In a three-pole circuit breaker, one shaft passes the closing cam's push on to all three poles. It rocks through 13°, with a hard stop at each operation.

Positions are from its middle. Four 6006 ball bearings (bore 30 mm, width 13 mm) start at ±105 and ±372 mm, and their inner rings must sit tight. The frame's outer plates stand at ±385 mm; nothing may pass them. Pole levers sit at 0 and ±275 mm, spring levers at ±222 mm. All five have 30.04 mm bores and are held by 10 mm cross pins. The cam's lever, 36 mm wide, is welded on at +50 mm.

With the breaker closed, each pole lever loads the shaft with 169 N m and each spring lever with 105 N m. The cam's lever balances all of it, 716 N m. Levers and bearings are pushed on from the ends. 600 a year.

I first look for the worst torque. Left of the cam's lever hang two poles and one spring lever: 2 × 169 + 105 = 443 N m. The weakest section there is the pin hole at the middle. A 30 mm shaft with a 10 mm cross hole has about 3,800 mm³ against torsion, so it sees 117 MPa. Bending and shocks come on top, so I take 42CrMo4, tempered to 30 HRC before machining. This steel hardens and cracks beside a cold weld, so shaft and cam lever must be preheated to about 300 °C, welded with low-hydrogen filler and left to cool slowly. Stress relief at about 550 °C then softens the hard zone beside the weld and leaves the 30 HRC alone. Welding also pulls the shaft slightly crooked, so the bearing seats are ground last.

The awkward part is assembly: inner bearings and levers must pass over the outer seats. So only the four bearing seats are ground to a press fit, at 30.015 mm. Everything between them is 29.98 mm, where the bearings slide and the levers' 30.04 mm bores go on by hand.

Five 10 mm holes, all in one direction, take the cross pins and keep the levers in line. The shaft is 769 mm long, half a millimetre inside the frame's plates at each end, and chamfered there to start the bearings.

The part in OpenSCAD (millimetres):

```openscad
// Main shaft. Only the four bearing seats are a press fit.

$fn = 96;

POLE_PITCH = 275;
PHASES = [-POLE_PITCH, 0, POLE_PITCH];
TRUCK_X = 390;
FRAME_T = 5;
INNER_X = 100;
SHAFT_D = 30;
SHAFT_GROUND_D = SHAFT_D + 0.015;  // within m5, for the bearings
SHAFT_RELIEF_D = SHAFT_D - 0.02;  // between the main shaft's bearing seats
BEARING_W = 13;
OPENING_X = 222;

// For a pin along y through a hub or shaft on z.
module cross_hole(diameter, z, reach = 40) {
    translate([0, 0, z])
        rotate([90, 0, 0])
            cylinder(d = diameter, h = 2 * reach, center = true);
}

OUTER_X = TRUCK_X - FRAME_T;
SHAFT_ARM_X = [-OPENING_X, OPENING_X];
BEARING_SEATS = [
    [INNER_X + FRAME_T, INNER_X + FRAME_T + BEARING_W],
    [OUTER_X - BEARING_W, OUTER_X - 0.5]
];

inner = BEARING_SEATS[0];
outer = BEARING_SEATS[1];
low = SHAFT_RELIEF_D / 2;
high = SHAFT_GROUND_D / 2;

// Profile of (radius, z) from the middle to the end
half = [
    [low, inner[0]], [high, inner[0]], [high, inner[1]], [low, inner[1]],
    [low, outer[0]], [high, outer[0]], [high, outer[1] - 1],
    [high - 1, outer[1]], [0, outer[1]]
];

difference() {
    rotate_extrude()
        polygon(concat(
            [for (i = [len(half) - 1 : -1 : 0]) [half[i][0], -half[i][1]]],
            half
        ));
    for (x = concat(PHASES, SHAFT_ARM_X))
        cross_hole(10, x);
}
```
